Lift-off front panels of up to 7.5 kg each stand on two of these, which locate the panel's lower edge on a frame tube and keep it 2 mm clear. The tube's top wall is 2 mm thick with a 7 mm hole for each, and there are 36 mm of free height below that wall; the panel's lower fold is 20 mm deep and its middle lies over the hole. To remove a panel the operator tips it 8° forward and lifts it, whereas a shut panel has only 2 mm of room to rise; with four in a machine, 80 a year are needed, for a workshop where solvent and water drip.

The panel needs a peg that holds it while it is upright and lets go when it is tipped.

The peg is 6 mm in diameter and 10 mm long. A shut panel can rise only 2 mm, so 8 mm still stand in the tube and it can't be lifted out. A 1 mm chamfer helps the peg into its hole.

The diameter follows from the tipping. The pin rolls over the front edge of its collar, and at 8° its axis has moved 0.34 mm at the underside of the wall. Half its width is then 3.03 mm, and 3.37 mm in all still passes the hole's 3.5 mm radius. A peg of 6.5 mm would reach 3.62 mm and catch on the hole's rear edge. It would come out only once the panel is pushed 0.12 mm forward, and then with 0.15 mm to spare, which is too little for two welded pins.

The collar is 12 mm in diameter and 2 mm thick. It sets the gap under the panel and carries about 40 N. On the 20 mm fold it leaves 4 mm at the back for a weld. At the front the bend of the 1.2 mm sheet takes 2.4 mm of the 4 mm, and the 1.6 mm of flat that is left has room for a 1 mm fillet.

It is turned from 304 bar and parted off. Paint would wear off in the hole, and bare stainless needs none.

The part in FreeCAD (millimetres):

```python
"""Panel pin."""

import FreeCAD as App
import Part
from FreeCAD import Vector

LEAD = 1  # chamfer on what is pushed into a hole
PIN_L = 10
PIN_COLLAR = 2
PIN_D = 6
PIN_COLLAR_D = 12


def rod(d, z0, z1):
    """Round boss from z0 to z1."""
    return Part.makeCylinder(d / 2, z1 - z0, Vector(0, 0, z0))


tip = Part.makeCone(PIN_D / 2 - LEAD, PIN_D / 2, LEAD, Vector(0, 0, -PIN_L))
shank = rod(PIN_D, -PIN_L + LEAD, 0)
collar = rod(PIN_COLLAR_D, 0, PIN_COLLAR)
pin = tip.multiFuse([shank, collar]).removeSplitter()

result = pin
Part.show(result)
```
